Between a servo motor's shaft and its magnet sits a core that carries both torque, 0.48 N m at peak, and the flux of eight poles. It is pressed on a 10.03 mm seat against a collar 11.5 mm across, whose face is the datum; a sintered ring magnet, 19 mm inside, 23 mm outside and 18 mm long, must stand from 1.8 to 19.8 mm behind it, followed by a balance ring of the same bore, 3.5 mm long, and fixed parts begin at 24.1 mm. The stator's bore is 23.8 mm, both rings are bonded with an elastic adhesive that is cured at 120 °C in a centring jig, the rotor works at up to about 100 °C, where the magnet hardly grows, and 50,000 cores are needed a year.

Free-cutting steel conducts the flux and turns quickly. The bore, the magnet's seat and its shoulder are cut in one chucking, so the seat runs true to the shaft. The play in the bond would still let the magnet sit 0.05 mm off centre, an eighth of its 0.4 mm air gap, so the jig has to centre it on the shaft.

Half a pole's arc on the magnet's outside is π × 23 / 16 = 4.5 mm. The wall between the 10 mm bore and the 18.9 mm seat is 4.45 mm, so the steel works at about the air gap's flux density, well short of saturation.

The seat leaves 0.1 mm of play in the 19 mm bores. Over 100 K the steel grows by 12 × 10⁻⁶ × 18.9 × 100 = 0.023 mm. So thin and long a film of rubber has nowhere to go when it is squeezed, and if it were cured cold it would pass most of that growth on to the brittle ring. Cured at 120 °C, it sets round a core that is already larger than it will be at work, so the ring is not stretched.

A rim 1.8 mm thick sets the magnet's place along the shaft. It is 22.6 mm across, a little under the magnet, and so clears the stator by 0.6 mm. The whole core is 23.3 mm long and ends level with the balance ring.

The part in OpenSCAD (millimetres):

```openscad
// Rotor core.

$fn = 96;

lead_in = 0.3;  // chamfer of bores, spigots and seats
rotor_seat = 10;
rotor_rim = [22.6, 1.8];
magnet_bore = 19;
magnet_l = 18;
magnet_bond = 0.1;  // play for an elastic bond line: the core grows with heat, and the sintered ring does not
balance_t = 3.5;
rotor_l = rotor_rim[1] + magnet_l + balance_t;

bore = rotor_seat / 2;
seat = (magnet_bore - magnet_bond) / 2;
rim = rotor_rim[0] / 2;
c = lead_in;

module core() {
    rotate_extrude()
        polygon([
            [bore + c, 0],
            [rim - c, 0],
            [rim, c],
            [rim, rotor_rim[1]],
            [seat, rotor_rim[1]],
            [seat, rotor_l - c],
            [seat - c, rotor_l],
            [bore + c, rotor_l],
            [bore, rotor_l - c],
            [bore, c]
        ]);
}

core();
```
